- Carries four glass cells side by side in a photometer's beam.
- Datum: deck level, below the middle of the rim's front edge; x across, y along the beam, z up.
- Cells: centred at x = ±8 and ±24, 12.5 mm wide, 45 high, 7.5 to 52.5 long. Fronts at y = 3.4, feet at z = 5.3, upright within 0.5°.
- Beam: 7 mm wide, 8.5, 15 or 20 mm above the feet.
- Lift-out cross-piece: 66 mm wide, 2.7 thick, resting at z = 33 with its middle at y = 16.1, 21.1, 31.1, 41.1 or 51.1. Four legs on the cell centres, 14.2 wide, reach 27 mm down. Each cell pushes it back with 1 N.
- Dowels 3 mm proud at y = 29.75: 4 mm diameter at x = -24, 3 mm at x = 24.
- Clamps grip a foot 71 mm wide, 5 high.
- Bay length: 65 mm.
- Spills stay inside; washed with detergent, wiped with ethanol.
- 5,000 a year.

The cells must stand truer than a drafted wall can hold them, and that shapes the channels. The body is moulded upright in black ABS, which should bear the cleaning and limits stray light between cells. The channel walls lean 0.5°, but four ribs per channel have no draft. The side pair is 12.7 mm apart, so a cell of nominal width leans 0.4° at most.

Five rows of notches, 3 mm wide and 3 mm deep, carry the cross-piece. Grooves below them, 14.65 mm across at the top, guide its legs and leave 1.35 mm of partition between channels.

Eight windows of 10 × 25 mm clear the beam at all three heights. They taper 5° for the mould's side slides. The floor has no opening, so spills collect below the sills. It is cored from below to 2.5 mm, with two ribs and two 9 mm bosses.

One boss has a 4.1 mm hole, the other a 3.1 mm slot along x, which allows for error in the dowels' pitch.

The part in build123d (millimetres):

```python
"""Body."""

from math import radians, tan
from build123d import *

DRAFT = 0.5  # deep faces lean so much
EDGE_DRAFT = 1  # shallow faces
CELL_WALL = 1.25
WIDTH, LENGTH, HEIGHT, WALL, CORNER_R = 66, 59.5, 36, 2.5, 2
FLANGE_W, FLANGE_H, EDGE_R = 71, 5, 0.3
CHANNELS, PITCH, FLOOR_Z = 4, 16, 5.3  # the floor is closed: each channel is a tray that catches a spill
END_WALL = 3  # over the lands in a channel's corners
SEAT_W, SEAT_Y = 12.7, 3.4  # between the side ribs, and to the front ribs
SEAT_RIB_W, FRONT_RIB_X, SIDE_RIB_Y = 0.8, 5.6, 7.5  # the front ribs bear beside the cuvette's window
LEAD, LEAD_H = 0.6, 1.2  # lead-in from each mouth to its seat
RELIEF_W, FRONT_RELIEF, REAR_RELIEF = 10, 0.6, 0.3  # between the lands
LEDGE, LEDGE_DROP = 0.2, 1.8  # across the rear relief
WINDOW_W, WINDOW_H, WINDOW_R, WINDOW_Z = 10, 25, 2.5, 20.6
WINDOW_DRAFT = 5  # a window ends within the relief, so that no flash stands on a land
OVERRUN = 0.6  # of a window's core, past both faces of the wall
PATHS = (5, 10, 20, 30, 40)  # a 50 mm cuvette stands unsprung between the end walls, with the divider out
STATION_GAP = 5.2  # from a cuvette's back to the middle of its notch
NOTCH_W, NOTCH_DEPTH, GROOVE_SPAN = 3, 3, 14.7
RIB, BOSS_D = 1.5, 9  # cored underside
DOWEL_D, KEY_DOWEL_D, DOWEL_PITCH = 4, 3, 48  # unlike, so that it goes on one way only
SOCKET_PLAY, SOCKET_DEPTH, SOCKET_SLOT, SOCKET_LEAD = 0.1, 3.3, 1, 0.5  # their blind hole and slot


def run(height, angle):
    """How far a face that leans by angle moves over height."""
    return height * tan(radians(angle))


STATION_Y = [SEAT_Y + path + 2 * CELL_WALL + STATION_GAP for path in PATHS]
BASE_L = LENGTH + 2 * run(HEIGHT, DRAFT)
BASE = Plane((0, LENGTH / 2, 0))
MIDDLE = Plane.XZ.offset(-LENGTH / 2)
DEPTH = HEIGHT - FLOOR_Z
FLOOR_RUN = run(DEPTH, DRAFT)  # each wall stands so much further in at the floor
CHANNEL_W, CHANNEL_L = SEAT_W + 2 * FLOOR_RUN, LENGTH - 2 * END_WALL
SEAT_L = LENGTH - END_WALL - FLOOR_RUN - SEAT_Y


def sides(part, plane):
    """The faces of an extrusion that stand on its sketch plane."""
    return part.faces() - part.faces().filter_by(plane)


def channel_room():
    """One channel, with a relief at each end, a pair of grooves at each station and four seating ribs."""
    top, rim = BASE.offset(HEIGHT), Plane((0, 0, HEIGHT), z_dir=(0, 0, -1))
    with BuildPart() as room:
        with BuildSketch(top):
            Rectangle(CHANNEL_W, CHANNEL_L)
            with Locations((0, (REAR_RELIEF - FRONT_RELIEF) / 2)):
                Rectangle(RELIEF_W, CHANNEL_L + FRONT_RELIEF + REAR_RELIEF)
            with Locations([(0, y - LENGTH / 2) for y in STATION_Y]):
                Rectangle(GROOVE_SPAN, NOTCH_W)
        extrude(amount=-DEPTH)
        draft(sides(room, rim), rim, DRAFT)
        with BuildSketch(top), Locations((0, CHANNEL_L / 2)):
            Rectangle(RELIEF_W, 2 * (REAR_RELIEF + LEDGE))
        extrude(amount=-LEDGE_DROP, taper=DRAFT)

        # Each rib is drawn on its crest and runs back into the wall
        for side in (-1, 1):
            for x, y, back in (FRONT_RIB_X, SEAT_Y, (0, -1, 0)), (SEAT_W / 2, SIDE_RIB_Y, (side, 0, 0)):
                with BuildSketch(Plane((side * x, y, FLOOR_Z), x_dir=Vector(0, 0, 1).cross(Vector(back)), z_dir=back)):
                    Trapezoid(SEAT_RIB_W, DEPTH, 90 - DRAFT, align=(Align.CENTER, Align.MIN))
                extrude(amount=LEAD, mode=Mode.SUBTRACT)

        # Lead-in
        for drop, flare in (0, LEAD), (LEAD_H, 0):
            with BuildSketch(Plane((0, SEAT_Y + SEAT_L / 2, HEIGHT - drop))):
                Rectangle(SEAT_W + 2 * flare, SEAT_L + 2 * flare)
        loft()
    return room.part


def window_room():
    """One front window, from just outside the wall to just past the lands."""
    mouth = Plane((0, -OVERRUN, WINDOW_Z), x_dir=(1, 0, 0), z_dir=(0, 1, 0))
    with BuildPart() as room:
        with BuildSketch(mouth):
            RectangleRounded(WINDOW_W, WINDOW_H, WINDOW_R)
        extrude(amount=END_WALL + 2 * OVERRUN)
        draft(sides(room, mouth), mouth, WINDOW_DRAFT)
    return room.part


def underside_room():
    """Four pockets between two crossed ribs, and a dowel socket in each of two bosses."""
    with BuildPart() as room:
        with BuildSketch(BASE):
            RectangleRounded(FLANGE_W - 2 * WALL, BASE_L - 2 * WALL, CORNER_R)
            Rectangle(RIB, BASE_L, mode=Mode.SUBTRACT)
            Rectangle(FLANGE_W, RIB, mode=Mode.SUBTRACT)
            with GridLocations(DOWEL_PITCH, 0, 2, 1):
                Circle(BOSS_D / 2, mode=Mode.SUBTRACT)
        extrude(amount=FLOOR_Z - WALL, taper=EDGE_DRAFT)
        for flare, depth, taper in (0, SOCKET_DEPTH, DRAFT), (SOCKET_LEAD, 2 * SOCKET_LEAD, 45):
            with BuildSketch(BASE):
                with Locations((-DOWEL_PITCH / 2, 0)):
                    Circle((DOWEL_D + SOCKET_PLAY) / 2 + flare)
                with Locations((DOWEL_PITCH / 2, 0)):
                    SlotCenterToCenter(SOCKET_SLOT, KEY_DOWEL_D + SOCKET_PLAY + 2 * flare)
            extrude(amount=depth, taper=taper)
    return room.part


channel, window, underside = channel_room(), window_room(), underside_room()
with BuildPart() as body:
    # Side flanges and box
    with BuildSketch(BASE):
        RectangleRounded(FLANGE_W, BASE_L, CORNER_R)
    extrude(amount=FLANGE_H, taper=DRAFT)
    fillet(body.edges().group_by(Axis.Z)[-1], EDGE_R)
    with BuildSketch(BASE):
        RectangleRounded(WIDTH + 2 * run(HEIGHT, DRAFT), BASE_L, CORNER_R)
    extrude(amount=HEIGHT, taper=DRAFT)
    fillet(body.edges().group_by(Axis.Z)[-1], EDGE_R)

    # Channels, with a window at each end
    with GridLocations(PITCH, 0, CHANNELS, 1):
        add([channel, window, window.mirror(MIDDLE)], mode=Mode.SUBTRACT)

    # A row of notches at each station, with broken edges
    with BuildSketch(Plane.YZ):
        with Locations([(y, HEIGHT) for y in STATION_Y]):
            Trapezoid(NOTCH_W, NOTCH_DEPTH, 90 - DRAFT, align=(Align.CENTER, Align.MIN), rotation=180)
            Trapezoid(NOTCH_W + 2 * EDGE_R, 2 * EDGE_R, 45, align=(Align.CENTER, Align.MIN), rotation=180)
    extrude(amount=WIDTH, both=True, mode=Mode.SUBTRACT)

    # Cored underside and dowel sockets
    add(underside, mode=Mode.SUBTRACT)

result = body.part
```
